The front of a splicer's slide-in battery: the user reads the charge here, plugs in the charger and pulls the pack out by it. Datum: centre of the front surface, x right, z up, depth inward, mm.
- ABS case: starts at depth 4, outline 73 x 28, corners R7 below and R2 above, wall 2. The joint must be permanent.
- A cell divider inside the case rests on your part at depth 6.5.
- Charging socket, for a 5.5 mm plug: centre (-21, 1.5), ears at x ±9 from it.
- Gauge board 39 x 19, centre (12.5, 0.5), screws at (-3, -5) and (26, -5). Socket ears and board both seat at depth 7.5, on 2.2 x 6.5 mm tapping screws through 1.6 mm.
- Rubber test key, 8 across, at (4, 4.3); five 2 mm light pipes at z 6, x 11 to 29.
- A catch 10 wide reaches 1.8 down over the top edge, at the middle.

Lithium cells sit behind it. Yearly need: 3,000.

The joint to the case decides the material: ABS welds to ABS, and with lithium cells behind it I take a flame-retardant grade. The face is moulded and then welded on by ultrasound. Flat on flat, the joint would melt unevenly and could come open under a pull, so an energy director stands on the surface at depth 4 that meets the case: a pointed ridge, 0.5 mm wide and 0.25 mm high, which melts first. It runs 1 mm in from the outline, over the middle of the case's 2 mm wall, and ends 1 mm short of the notch at each side, to keep the melt away from the catch. Spread over the wall, it leaves a film of only 0.03 mm.

A spigot 2.5 mm long enters the case with 0.1 mm a side, so the face centres itself before welding. Its end, at depth 6.5, is the divider's rest. The front wall is 1.7 mm thick behind a 0.3 mm recess. The outline steps in by about 0.35 mm at depth 2, where the mould parts.

Four bosses, 4.8 mm at the tip, stand up to depth 7.5 and carry socket and board. Their pilot holes are 5.8 mm deep, and the screws enter 4.9 mm.

The plug's opening is 6.4 mm. The key has 0.2 mm all round, and each light pipe 0.1 mm. A notch 12 mm wide and 2 mm deep in the top edge lets the catch through with 1 mm at each side. Everything opens to the front or the back, so no side cores are needed.

The model, in FreeCAD:

```python
"""Battery face."""

import math

import FreeCAD as App
import Part
from FreeCAD import Vector

PLAY = 0.2
SMALL_BOSS_D = 4.8
SMALL_PILOT_D = 1.8
PACK_W = 73
PACK_H = 28
PACK_WALL = 2
PACK_DRAFT = 0.5
PACK_CORNERS = (7, 2)
BEZEL = 4
BEZEL_STEP = 2
NOTCH_W = 12
JACK, JACK_EARS, TEST_KEY, TEST_KEY_D = (-21, 1.5), 9, (4, 4.3), 8  # 5.5 x 2.1 barrel socket, for a 19 V adapter
GAUGE_LAMPS = [(11 + 4.5 * k, 6) for k in range(5)]
GAUGE_Y = 7.5
GAUGE_SCREWS = [(-3, -5), (26, -5)]
SPIGOT_L = 2.5
CATCH_BITE = 1.8
RIDGE_W, RIDGE_H, RIDGE_IN = 0.5, 0.25, 1  # energy director for the ultrasonic weld
SIDES = (1, -1)


def tan(degrees):
    return math.tan(math.radians(degrees))


def peg(d, height, draft=1.0):
    """A drafted post or cored hole, d across at its tip, which is the origin; its root lies at y = height."""
    return Part.makeCone(
        d / 2, d / 2 + abs(height) * tan(draft), abs(height), Vector(0, 0, 0), Vector(0, height, 0)
    )


def pilot(d, depth):
    """A cored hole for a tapping screw, from its mouth at the origin to y = depth."""
    return peg(d - abs(depth) * tan(0.7), -depth, 0.7).translated(Vector(0, depth, 0))


def rim(y, u, v, bottom, top):
    """The edges of a rounded outline at depth y, from its top right corner down and round to its top left one."""
    k = 1 - math.sqrt(0.5)
    b, t = k * bottom, k * top
    points = [
        Vector(x, y, z)
        for x, z in (
            (u - top, v), (u - t, v - t), (u, v - top),
            (u, bottom - v), (u - b, b - v), (u - bottom, -v),
            (bottom - u, -v), (b - u, b - v), (-u, bottom - v),
            (-u, v - top), (t - u, v - t), (top - u, v),
        )
    ]
    edges = []
    for i in range(0, len(points), 3):
        if i:
            edges.append(Part.makeLine(points[i - 1], points[i]))
        edges.append(Part.Arc(*points[i:i + 3]).toShape())
    return edges


def pack_body(front, back, grow, draft=PACK_DRAFT):
    """The battery's tapering outline between two depths behind its face."""
    grow -= (front - BEZEL) * tan(draft)
    bottom, top = (max(radius + grow, 1.2) for radius in PACK_CORNERS)
    outlines = []
    for y in (front, back):
        inset = (y - front) * tan(draft)
        u, v = PACK_W / 2 + grow - inset, PACK_H / 2 + grow - inset
        r = top - inset
        edges = rim(y, u, v, bottom - inset, r)
        edges.append(Part.makeLine(Vector(r - u, y, v), Vector(u - r, y, v)))
        outlines.append(Part.Wire(edges))
    return Part.makeLoft(outlines, True, True)


def energy_director():
    """A pointed ridge on the joint to the case, from one side of the notch round to the other; its root lies in the face."""
    u, v, end = PACK_W / 2 - RIDGE_IN, PACK_H / 2 - RIDGE_IN, NOTCH_W / 2 + 1
    bottom, top = (radius - RIDGE_IN for radius in PACK_CORNERS)
    path = Part.Wire(
        [
            Part.makeLine(Vector(end, BEZEL, v), Vector(u - top, BEZEL, v)),
            *rim(BEZEL, u, v, bottom, top),
            Part.makeLine(Vector(top - u, BEZEL, v), Vector(-end, BEZEL, v)),
        ]
    )
    section = [(RIDGE_H, 0), (-RIDGE_H, RIDGE_W), (-RIDGE_H, -RIDGE_W)]  # RIDGE_W wide where it leaves the surface
    corners = [Vector(end, BEZEL + y, v + z) for y, z in section]
    profile = Part.makePolygon(corners + corners[:1])
    return path.makePipeShell([profile], True, False, 1)


def jack_screws():
    return [(JACK[0] + s * JACK_EARS, JACK[1]) for s in SIDES]


face = pack_body(0, BEZEL_STEP, -0.3, -1)
front_face = min(face.Faces, key=lambda f: f.CenterOfMass.y)
face = (
    face.makeFillet(0.8, front_face.Edges)
    .fuse(pack_body(BEZEL_STEP, BEZEL, 0))
    .fuse(pack_body(BEZEL, BEZEL + SPIGOT_L, -PACK_WALL - 0.1))
    .fuse(energy_director())
    .cut(pack_body(PACK_WALL, BEZEL + 3, -3.4, -1))
    .cut(pack_body(-1, 0.3, -2.6))
    .cut(
        Part.makeBox(
            NOTCH_W,
            2 * BEZEL,
            2 * (CATCH_BITE + PLAY),
            Vector(-NOTCH_W / 2, -BEZEL, PACK_H / 2 - CATCH_BITE - PLAY),
        )
    )
)

screws = [Vector(x, GAUGE_Y, z) for x, z in (*GAUGE_SCREWS, *jack_screws())]
for screw in screws:
    face = face.fuse(peg(SMALL_BOSS_D, 1 - GAUGE_Y).translated(screw))
for screw in screws:
    face = face.cut(pilot(SMALL_PILOT_D, 1.7 - GAUGE_Y).translated(screw))

openings = [
    Part.makeCylinder(radius, PACK_WALL, Vector(x, 0, z), Vector(0, 1, 0))
    for radius, points in (
        (3.2, [JACK]),
        (TEST_KEY_D / 2 + PLAY, [TEST_KEY]),
        (1.1, GAUGE_LAMPS),
    )
    for x, z in points
]

result = face.cut(openings).removeSplitter()
Part.show(result)
```
